The charging port of a prosthetic forearm doubles as its power button. This part joins button, gasket and circuit board into one unit inside the shell, and keeps rain out.

Outline A is a teardrop: round ends of 9.5 mm radius at x = 5 and 5.5 mm at x = −9.2, joined by 36 mm flanks. Heights are from the shell's skin.
- Shell: opening 1.1 mm inside A, inner seat at −3.5.
- A trim ring, bonded on from outside, needs a spigot to sit on. Its socket lies 1.3 mm inside A and runs from −1.2 to 0.1.
- Button: shaft 2.9 mm inside A; flange 1.6 mm inside A, from −5.2 to −4.4 at rest, moving in 0.7 mm.
- Board: top at −7.4, 1.6 thick, holes for 1.6 mm screws at x = −9 and 13.5, y = ±8.7.
- A sponge gasket on the board, 3 mm thick and reaching from 0.3 mm outside A to 3.4 mm inside it, seals against this part and the button's flange.

A 50 N push ends on the board, through the button's two contacts at x = −6 and 7.5. 40 a year.

Everything goes in from the board's side, so the unit can be assembled and checked on the bench. The hollow steps inward as it rises: first room for the gasket, then for the button's flange, then the shaft's opening 2.6 mm inside A. The last step is a ledge 1.3 mm wide, which stops the button from coming out.

A flat band 1.9 mm wide at −5.2, level with the flange's underside, gives the gasket its second sealing face. Outside, the body is 2 mm larger than A and bonds to the shell's seat, while a neck with a 1.2 mm wall passes through the opening and carries the trim ring.

Four lugs of 4.8 mm diameter take thread-forming screws in 1.28 mm holes. With 50 N over the contact at x = −6, the two nearer screws take 50 × 19.5 / 22.5 = 43 N, or 22 N each, over some 3.4 mm of thread. That is about 1.3 MPa of shear in the plastic, which it bears easily. Sintered PA12 suits such screws, and vapour smoothing closes its pores against water.

CAD program (FreeCAD, mm):

```python
"""Port case."""

import math
import FreeCAD as App
import Part
from FreeCAD import Vector

SMALL_SCREW = 1.6
DROP = ((5, 9.5), (-9.2, 5.5), 36)  # x and radius of the teardrop's two ends, radius of its flanks
BEZEL_RIM = 2.6
PRINT_GAP = 0.3
PORT_PAD, PORT_LEDGE, BUTTON_Z = -3.5, -4.4, -5.2  # top of the body, at the shell's seat; ledge over the button's flange; underside of that flange
PORT_CASE_INSET, NECK_INSET, FLANGE_INSET, PORT_LUG_R = -2, 1.4, 1.6, 2.4  # insets of body, neck and button's flange from outline A (negative is outside it), and the lugs' radius
GASKET_INSETS = (-0.3, 3.4)
PORT_BOARD_TOP = -7.4
PORT_SCREWS = [(x, y) for x in (-9, 13.5) for y in (-8.7, 8.7)]


def teardrop_arcs(inset, z=0.0):
    """The port's outline, anticlockwise: two round ends joined by tangent arcs, each by three points."""
    (x1, r1), (x2, r2), flank = DROP
    cx = ((flank - r2) ** 2 - (flank - r1) ** 2 + x1 ** 2 - x2 ** 2) / (2 * (x1 - x2))
    cy = math.sqrt((flank - r1) ** 2 - (cx - x1) ** 2)
    touch = lambda x, side: Vector(cx, -side * cy, z) + Vector(x - cx, side * cy, 0).normalize() * (flank - inset)
    return [(touch(x1, -1), Vector(x1 + r1 - inset, 0, z), touch(x1, 1)), [touch(x, 1) for x in (x1, 0, x2)],
            (touch(x2, 1), Vector(x2 - r2 + inset, 0, z), touch(x2, -1)), [touch(x, -1) for x in (x2, 0, x1)]]


def teardrop(inset, z):
    return Part.Face(Part.Wire([Part.Arc(*arc).toShape() for arc in teardrop_arcs(inset, z)]))


# Button, gasket and board are screwed together in it on the bench, and go into the shell as one sealed unit
height = PORT_PAD - PORT_BOARD_TOP
neck = teardrop(NECK_INSET, PORT_PAD).extrude(Vector(0, 0, -PORT_PAD))
neck = neck.makeChamfer(0.4, [e for e in neck.Edges if e.BoundBox.ZMin > -0.01])
body = teardrop(PORT_CASE_INSET, PORT_BOARD_TOP).extrude(Vector(0, 0, height))
lugs = [Part.makeCylinder(PORT_LUG_R, height, Vector(x, y, PORT_BOARD_TOP)) for x, y in PORT_SCREWS]
part = body.multiFuse([neck] + lugs).removeSplitter()
for x, y in PORT_SCREWS:
    part = part.cut(Part.makeCylinder(0.4 * SMALL_SCREW, height + 2, Vector(x, y, PORT_BOARD_TOP - 1)))
for inset, top in ((GASKET_INSETS[0] - PRINT_GAP, BUTTON_Z), (FLANGE_INSET - PRINT_GAP, PORT_LEDGE), (BEZEL_RIM, 0)):
    part = part.cut(teardrop(inset, PORT_BOARD_TOP).extrude(Vector(0, 0, top - PORT_BOARD_TOP)))

result = part.removeSplitter()
Part.show(result)
```
